Please design the seal between a pierced can and the needle that pierced it. Take the brass face that it stands on as datum.

The needle is 4 mm across, with a sharp 60° point over which the seal is fitted by hand. Around its foot is a plastic cup, 11.4 mm wide at the datum and opening to 13.5 mm at 4.5 mm height. The can, 50.8 to 73 mm in diameter, comes to rest with its wall 9.4 to 11.3 mm above the datum and presses with 140 to 250 N. The needle's side ports lie between 13 and 14.5 mm and must be covered until the can arrives.

Contents are refrigerant and oil at 0.57 MPa when the can is at 25 °C, and 1.4 MPa at 55 °C. 100,000 a year.

A plain rubber sleeve does all three jobs: it seals on the can, round the needle and on the brass. At 14.5 mm long it just covers the ports, and the can squeezes it by 3.2 to 5.1 mm, or 22 to 35%.

With 11 mm outside and the 4 mm needle inside, the face is 82 mm². The lowest force then gives 140 / 82 = 1.7 MPa, above the hot can's 1.4, but if the force drops in the heat that reserve is soon gone. Stretched over the needle, the sleeve still leaves about 0.1 mm all round at the cup's bottom, and the flare takes the bulge.

The bore is 3.6 mm, so it grips the needle by stretching. A 0.5 mm chamfer at the rear of the bore leads it over the point. I choose chloroprene, which stands refrigerant and oil, compression moulded with the parting at the back face, so that no flash lies on the front lip, rounded to 0.5 mm, or in the bore.

The model, in CadQuery:

```python
"""Gasket."""

import cadquery as cq

GASKET_D, GASKET_L, GASKET_BORE, GASKET_EDGE = 11, 14.5, 3.6, 0.5

gasket = (
    cq.Workplane("XY")
    .circle(GASKET_D / 2)
    .extrude(GASKET_L)
    .faces(">Z")
    .edges()
    .fillet(GASKET_EDGE)
    .faces(">Z")
    .workplane()
    .hole(GASKET_BORE)
    .faces("<Z")
    .edges(cq.selectors.RadiusNthSelector(0))
    .chamfer(GASKET_EDGE)  # leads it over the point
)

result = gasket
```
